Two arms of box tube, 50 wide, 75 high and 4 mm thick, lie on top of the radiator's cast iron tank and tie the generator set's roof frame to it. Two M12 bolts of class 8.8 pass down through each arm, 62 mm apart on its centre line, into threads in the tank. Each has a washer under its head and is tightened to about 38 kN.

The arm's thin walls can't take that force. We need a part inside the arm, round each bolt, that carries it from the washer straight to the tank. The arm's holes will be drilled to suit your part, and it has to stay in the arm when the frame is lifted off. The frame is built by welders, so leave the bolts some room to find their threads.

It works outdoors, in rain and under constant shaking. Four go into each set, 600 a year.

The bolt's 38 kN would pull the two 4 mm walls of the arm towards each other, and the joint would loosen as they gave. A sleeve as long as the arm is high, 75 mm, takes the force instead: its ends lie flush with the arm, one under the washer and one on the tank.

It is sawn from thick-walled S235 tube, 22 outside and 14 inside, so no turning is needed. The section is 0.785 × (22² - 14²) = 226 mm², and 38,000 / 226 = 168 MPa, below the 235 MPa yield.

The bore leaves 1 mm all round the M12 bolt for the welded frame's errors. The outside passes through holes drilled 22.5 in both walls of the arm, 0.5 mm over the tube so that it goes in, which leaves nearly 14 mm of wall on each side. There it is welded in, so it can't drop out when the bolts are drawn. The welds are ground flush with the arm, or the washer and the tank would bear on the beads instead of the sleeve's ends.

The model, in CadQuery:

```python
"""Arm sleeve."""

import cadquery as cq

ARM_H = 75
SLEEVE_D = 22

length = ARM_H

result = cq.Workplane("XY").circle(SLEEVE_D / 2).circle(14 / 2).extrude(length)
```
